A quadcopter carries its 2.1 kg battery on top of its body, and this part is the seat it is strapped to. Take the middle of the four M3 fixing points as datum: they lie at x ±47 and y ±88 mm, on supports 4 mm above the body's top plate, and their screw heads are 5.7 mm across. The pack is 80 mm wide, 186 long and 71 high, centred at y −7, and sits on a 64 × 170 mm rubber pad. Three straps of 20 mm webbing, 1.5 mm thick, pass round the pack and under this part. At the craft's design lift the pack presses down with about 53 N. A battery socket limits the room to x ±60. The craft flies outdoors in dry weather, and 300 are needed a year.

This is a flat job, so I rout it from 2 mm phenolic laminate, with no bends or tooling. The pack is stiff and longer than the 176 mm between the screws. Strapped down, it bridges most of that span itself, so I accept a thin sheet.

The plate is 108 × 208 mm, which leaves 11 mm beyond each end of the pack. The strap slots are 3 × 22 mm, centred at x ±40.75, so the webbing rises straight up the pack's sides. The screw heads clear the pack by about 4 mm.

Four 20 × 40 mm windows take out weight. I place the straps at y −78, −10 and 62, so each one crosses solid sheet between or beyond the windows. Six 4 × 38 mm slots lighten the margins and leave 4 mm at the edge.

CAD program (build123d, mm):

```python
"""Tray."""

import math
from functools import cache
from build123d import *

CUT = Mode.SUBTRACT
M3_CLEAR = 3.4
SHEET = 2
TRAY_POSTS = [(x, y) for x in (-47, 47) for y in (-88, 88)]
TRAY_W, TRAY_FROM, TRAY_TO, TRAY_R = 108, -111, 97, 12
PACK = (80, 186, 71)
STRAP_T = 1.5
STRAP_Y = (-78, -10, 62)
STRAP_SLOT = (3, 22)
STRAP_X = PACK[0] / 2 + STRAP_T / 2
TRAY_WINDOWS, TRAY_WINDOW = [(x, y) for x in (-16, 16) for y in (-45, 26)], (20, 40)
TRAY_SLOTS, TRAY_SLOT = [(x, y) for x in (-48, 48) for y in (-54, -12, 30)], (4, 38)


def rounded(points):
    """A face through corners (x, y), or (x, y, radius)."""
    corners, edges, stops = [Vector(p[0], p[1]) for p in points], [], []
    for k, (point, here) in enumerate(zip(points, corners)):
        back, on = (corners[k - 1] - here).normalized(), (corners[(k + 1) % len(points)] - here).normalized()
        if len(point) < 3 or not point[2]:
            stops.append((here, None, here))
            continue
        half = math.acos(back.dot(on)) / 2
        reach = point[2] / math.tan(half)
        stops.append((here + back * reach, here + (back + on).normalized() * (point[2] / math.sin(half) - point[2]), here + on * reach))
    for (start, middle, end), following in zip(stops, stops[1:] + stops[:1]):
        if middle is not None:
            edges.append(Edge.make_three_point_arc(start, middle, end))
        if (following[0] - end).length > 1e-6:
            edges.append(Edge.make_line(end, following[0]))
    face = Face(Wire(edges))
    return face if face.normal_at().Z > 0 else -face


def both_sides(half):
    """An outline from its half at +x."""
    return half + [(-p[0], *p[1:]) for p in reversed(half)]


def plate(outline, holes, slots=()):
    """A flat piece from its outline, its holes [(diameter, places)] and its slots [((width, length), radius, places)]."""
    with BuildPart() as piece:
        with BuildSketch() as flat:
            add(outline)
            for diameter, places in holes:
                with Locations(*places):
                    Circle(diameter / 2, mode=CUT)
            for size, radius, places in slots:
                with Locations(*places):
                    if 2 * radius < min(size):
                        RectangleRounded(*size, radius, mode=CUT)
                    else:
                        SlotOverall(max(size), min(size), rotation=90 * (size[1] > size[0]), mode=CUT)
        extrude(flat.sketch, SHEET)
    return piece.part


TRAY_HOLES = [(M3_CLEAR, TRAY_POSTS)]


@cache
def make_tray():
    outline = rounded(both_sides([(TRAY_W / 2, TRAY_FROM, TRAY_R), (TRAY_W / 2, TRAY_TO, TRAY_R / 2)]))
    slots = [(side * STRAP_X, y) for side in (-1, 1) for y in STRAP_Y]
    return plate(outline, TRAY_HOLES, [(STRAP_SLOT, 1.1, slots), (TRAY_WINDOW, 5, TRAY_WINDOWS), (TRAY_SLOT, TRAY_SLOT[0] / 2, TRAY_SLOTS)])


result = make_tray()
```
